A drone's 12 kg battery is lowered by hand between two upright supports. One guide on each support steers it down and carries its head.

Datum: the support's face, on the battery rib's centreline, at the level where the head must rest.
- The support takes four M6 bolts, 21 mm to either side of the centreline, 34.7 and 66.7 mm below the datum. Their nuts sit on the guide.
- The battery's flank is 35 mm from the support. A vertical rib, 10 mm wide, stands out from it to 23 mm from the support.
- The battery's head overhangs its flank by 16 mm and rests on the guide.
- Loads on each guide: 300 N down in a hard landing, 120 N fore and aft.
- The battery is changed at every landing, in dust and spray.
- 40,000 a year.

The rib needs the same slot all the way down, so the guide is one constant section: extruded 6063-T6, sawn to 80 mm, drilled, and chamfered at its top end. Two 3 mm walls stand on a 3 mm back plate. The slot between them is 10.6 mm, which leaves the rib 0.3 mm a side.

The walls reach 34.5 mm from the support and so clear the battery's flank by 0.5 mm. Their top ends carry the head.

At a square mouth, a rib that comes down more than 0.3 mm off centre would land on a wall's end and stop there. So both inner edges of the mouth have a milled chamfer of 1.5 mm at 45°, which catches a rib up to 1.8 mm off. Sideways the flank has only 0.5 mm to spare, and its lower edge would land on square tips in the same way. The top edge of each tip has the same chamfer, which catches a battery up to 2 mm off.

The chamfers leave half of each wall's thickness under the head, from 33 mm off the support inward. The head's lower edge is rounded by 4 mm, so its flat underside ends 23 mm from the support. That leaves 1.5 × 10 mm on each wall, and 300 N presses on 2 × 1.5 × 10 = 30 mm² with 10 MPa, still little for the alloy and for the head's PC-ABS.

Fore and aft, 120 N acts about 26 mm from the back plate. One wall, 80 mm long, bends to 3,120/120 = 26 MPa, which is low for this alloy.

The back plate is 56 mm wide, so the bolts stand outside the walls and a socket reaches their nuts.

The model, in CadQuery:

```python
"""Battery guide. The brief's datum is at (0, 0, 622): y = 0 is the support's face, the battery lies toward -y, and z points up."""

import math
import cadquery as cq

FRAME_Z, FRAME_SLOPE = 548, 10
TAIL_CHEEK = 132  # the drone's x midway between the guide's bolts
CHEEK_BOLTS = [(x, z) for x in (-21, 21) for z in (-16, 16)]
GUIDE_SPAN = (542, 622)


def tan(degrees):
    return math.tan(math.radians(degrees))


def beam_z(x):
    return FRAME_Z + x * tan(FRAME_SLOPE)


GUIDE_SECTION = [(-28, 0), (28, 0), (28, -3), (8.3, -3), (8.3, -34.5), (5.3, -34.5), (5.3, -3), (-5.3, -3), (-5.3, -34.5), (-8.3, -34.5), (-8.3, -3), (-28, -3)]
GUIDE_LEAD, LEAD_CUTTER_R = 1.5, 6  # chamfers at the top end lead the battery in
# What the chamfer mill sweeps at that end: into the slot until it is past the rib, and across the walls' tips
GUIDE_TRACKS = [[(-5.3 - GUIDE_LEAD, -50), (5.3 + GUIDE_LEAD, -50), (5.3 + GUIDE_LEAD, -14), (-5.3 - GUIDE_LEAD, -14)],
                [(-20, -50), (20, -50), (20, GUIDE_LEAD - 34.5), (-20, GUIDE_LEAD - 34.5)]]

part = (
    cq.Workplane("XY", origin=(0, 0, GUIDE_SPAN[0]))
    .polyline(GUIDE_SECTION).close()
    .extrude(GUIDE_SPAN[1] - GUIDE_SPAN[0])
)

for track in GUIDE_TRACKS:
    # The 45 degree flank ends level with the guide's top; the cutter's straight part stands 1 mm above it
    cutter = (
        cq.Workplane("XY", origin=(0, 0, GUIDE_SPAN[1] - 2 * GUIDE_LEAD))
        .polyline(track).close()
        .extrude(2 * GUIDE_LEAD + 1)
        .edges("|Z").fillet(LEAD_CUTTER_R)
        .faces("<Z").edges().chamfer(2 * GUIDE_LEAD)
    )
    part = part.cut(cutter)

bores = (
    cq.Workplane("XZ", origin=(0, 0, beam_z(TAIL_CHEEK)))
    .pushPoints(CHEEK_BOLTS)
    .circle(6.6 / 2)
    .extrude(6)
)

result = part.cut(bores)
```
